We need the waist of a drone's body: a skin round the frame that also lets cooling air through. Use x right, y to the nose, z up from the floor, all in mm.

The belly cover meets it at z 66 with half width 50.5, the top shell at z 107 with half width 58.5; the top shell's tail lies at y −106, and the belly's nose at y 128. The belly cover ends at y −74; behind that the skin stands on the rear arms' yoke, whose flat top is also at z 66. In front, the top shell has a floor at z 107 from y 141.5 on, and the camera's stem hangs down from y 149.5 on; the skin's nose must end between the two. Eight M3 screws come down through the frame's flange, whose underside is at z 105.5, at x ±46.5 and y −50, −20, 10 and 92. Four of them also hold down the bay of a 0.7 kg battery; allow 5 g. The battery, 74.4 wide, slides out through the tail above z 69.5.

A 6 W computer with a fan sits at y 74, behind frame openings from y 64 to 108 and z 75.5 to 97.5. Lock buttons, 12 wide and 9 high, with their inner faces 16.3 inboard of the hinge pins, slide 2.4 inward beside the hinges at (±70, 125), below z 107, and (±60, −87), above z 66.

Yearly need: 60.

The skin flares from 50.5 to 58.5 mm half width and needs bosses, slots and notches on every side. Printed PA12 gives all that without a tool. The wall is 1.5 mm, measured level, and painted. Near the top of the nose, which leans out about 40°, that leaves 1.5 × cos 40° = 1.15 mm of thickness, which still prints soundly in PA12.

Eight bosses, 8 mm across, end at the flange's underside and take melted-in M3 inserts. A 3 mm rib ties each to the wall. The battery bay pulls 0.7 × 9.81 × 5 = 34 N at worst. Even if two of its four inserts took it all, that is 17 N each.

Air passes through eight slots in the nose, 20 × 2.5 mm, and six louvres a side, 20 × 3 mm. The louvres lie between y 60 and 103, beside the frame's openings, so the frame hardly blocks the flow.

The tail opening is 76 mm wide, 0.8 mm clear of the battery on each side. The button notches are 13 mm wide and reach far enough inward for the full 2.4 mm stroke.

The part in FreeCAD (millimetres):

```python
"""Mid shell. The waist of the fuselage, with the cooling air's way in and out"""

import math
import FreeCAD as App
import Part
from FreeCAD import Vector

WAIST_Z = 66  # seam of belly cover and mid shell, underside of the frame
SEAM_Z = 107  # seam of mid shell and top shell, top of the frame
WALL = 1.5  # sintered shells
GAP = 0.2  # half a seam between two sintered pieces
CLEAR = 0.5  # between a sintered or bent piece and what it passes
BODY_HALF, TAIL_Y, TAIL_R = 58.5, -106, 35
MID_ROWS = [
    (WAIST_Z, 50.5, TAIL_Y, 128, 27, 15),
    (80, 54.5, TAIL_Y, 130, 31, 15),
    (92, 57, TAIL_Y, 135, 33.5, 15),
    (100, 58, TAIL_Y, 140, 34.5, 15),
    (SEAM_Z, BODY_HALF, TAIL_Y, 146, TAIL_R, 15),
]
FRONT_PIVOT = (70, 125)
REAR_PIVOT = (60, -87)
LOCK_SCREW_AT = 13.8
LOCK_TRAVEL = 2.4
LOCK_NECK_D = 5
LOCK_BUTTON = (12, 9, 6.5)
FRAME_T = 1.5
FLOOR_Z, FLANGE_Z = WAIST_Z + FRAME_T, SEAM_Z - FRAME_T
FLANGE_SCREW_X = 46.5
GUIDE_SCREWS = [(s * FLANGE_SCREW_X, y) for s in (-1, 1) for y in (-50, 10)]
SHELL_SCREWS = [(s * FLANGE_SCREW_X, y) for s in (-1, 1) for y in (-20, 92)]
LOUVRES, LOUVRE_Z = [64 + 7 * k for k in range(6)], 87
INLETS = [76 + 5 * k for k in range(4)]
GUIDE_FLOOR_T = 2
HATCH_PLAY = 0.8
BATTERY_HALF = 37.2
BATTERY_Z = FLOOR_Z + GUIDE_FLOOR_T + 0.05


def block(xs, ys, zs):
    """A box between two values on each axis."""
    return Part.makeBox(*(abs(b - a) for a, b in (xs, ys, zs)), Vector(min(xs), min(ys), min(zs)))


def slot(centre, length, width, along, depth):
    """A round-ended slot, its length along a unit vector, run from centre through depth."""
    reach = along * ((length - width) / 2)
    tip = along * (width / 2)
    side = depth.cross(along).normalize() * (width / 2)
    a, b = centre - reach, centre + reach
    outline = Part.Wire([
        Part.LineSegment(a - side, b - side).toShape(),
        Part.Arc(b - side, b + tip, b + side).toShape(),
        Part.LineSegment(b + side, a + side).toShape(),
        Part.Arc(a + side, a - tip, a - side).toShape(),
    ])
    return Part.Face(outline).extrude(depth)


def plan(z, half, tail, nose, tail_r, nose_r):
    """The fuselage's outline at one height."""
    arcs = []
    for x, y, r, start in (
        (half, tail, tail_r, 270),
        (half, nose, nose_r, 0),
        (-half, nose, nose_r, 90),
        (-half, tail, tail_r, 180),
    ):
        centre = Vector(x - math.copysign(r, x), y - math.copysign(r, y), z)
        angles = [math.radians(start + turn) for turn in (0, 45, 90)]
        arcs.append(Part.Arc(*[centre + Vector(r * math.cos(t), r * math.sin(t), 0) for t in angles]))
    edges = []
    for a, b in zip(arcs, arcs[1:] + arcs[:1]):
        edges += [a.toShape(), Part.LineSegment(a.EndPoint, b.StartPoint).toShape()]
    return Part.Wire(edges)


def even(rows, count, sizes=4):
    """Rows at even steps, on curves through the given ones that never overshoot them."""
    steps = [math.hypot(b[0] - a[0], max(abs(v - u) for u, v in zip(a[1:sizes], b[1:sizes]))) for a, b in zip(rows, rows[1:])]
    rates = [[(v - u) / h for u, v in zip(a, b)] for a, b, h in zip(rows, rows[1:], steps)]
    slopes = [rates[0], *([2 * p * q / (p + q) if p * q > 0 else 0 for p, q in zip(a, b)] for a, b in zip(rates, rates[1:])), rates[-1]]
    out = []
    for i in range(count):
        s, k = i * sum(steps) / (count - 1), 0
        while k < len(steps) - 1 and s > steps[k]:
            s, k = s - steps[k], k + 1
        t, h = s / steps[k], steps[k]
        out.append(tuple(round((1 + 2 * t) * (1 - t) ** 2 * a + t * (1 - t) ** 2 * h * p + t * t * (3 - 2 * t) * b + t * t * (t - 1) * h * q, 6)
                         for a, b, p, q in zip(rows[k], rows[k + 1], slopes[k], slopes[k + 1])))
    return out


def skin(rows, count):
    """A smooth solid through the outlines of the rows."""
    return Part.makeLoft([plan(*row) for row in even(rows, count)], True, False, False, 8)


def room(rows, below, above):
    """The rows of a shell's inside: one wall in, and run on past the ends."""
    inner = [(z, half - WALL, tail + WALL, nose - WALL, r0 - WALL, r1 - WALL) for z, half, tail, nose, r0, r1 in rows]
    return [(inner[0][0] - below, *inner[0][1:]), *inner[1:-1], (inner[-1][0] + above, *inner[-1][1:])]


shell = skin(MID_ROWS, 7).cut(skin(room(MID_ROWS, below=0.3, above=0.3), 7))

# a screw boss with its rib to the wall on +x
boss = Part.makeCylinder(8 / 2, 7, Vector(0, 0, FLANGE_Z - 7))
boss = boss.fuse(block((0, BODY_HALF - 1.2 - FLANGE_SCREW_X), (-1.5, 1.5), (FLANGE_Z - 7, FLANGE_Z))).removeSplitter()
boss = boss.cut(Part.makeCylinder(4 / 2, 5.8, Vector(0, 0, FLANGE_Z - 5.8)))
screws = GUIDE_SCREWS + SHELL_SCREWS
bosses = []
for x, y in screws:
    turned = boss.rotated(Vector(0, 0, 0), Vector(0, 0, 1), 0 if x > 0 else 180)
    bosses.append(turned.translated(Vector(x, y, 0)))
shell = shell.multiFuse(bosses)

cuts = [block((-BATTERY_HALF - HATCH_PLAY, BATTERY_HALF + HATCH_PLAY), (-110, -95), (BATTERY_Z - HATCH_PLAY, 110))]
# a notch for each lock's button
wide, high, _ = LOCK_BUTTON
for (x, y), z, way in ((FRONT_PIVOT, SEAM_Z, -1), (REAR_PIVOT, WAIST_Z, 1)):
    for side in (-1, 1):
        cuts.append(block(
            (side * (x - LOCK_SCREW_AT - LOCK_NECK_D / 2 - LOCK_TRAVEL - CLEAR), side * x),
            (y - wide / 2 - CLEAR, y + wide / 2 + CLEAR),
            (z, z + way * (GAP + high + CLEAR)),
        ))
leaning = Vector(0, math.cos(math.radians(70)), math.sin(math.radians(70)))
for y in LOUVRES:
    cuts.append(slot(Vector(-70, y, LOUVRE_Z), 20, 3, leaning, Vector(140, 0, 0)))
for x in (-22, 22):
    for z in INLETS:
        cuts.append(slot(Vector(x, 120, z), 20, 2.5, Vector(1, 0, 0), Vector(0, 25, 0)))
for tool in cuts:
    shell = shell.cut(tool)

result = shell
Part.show(result)
```
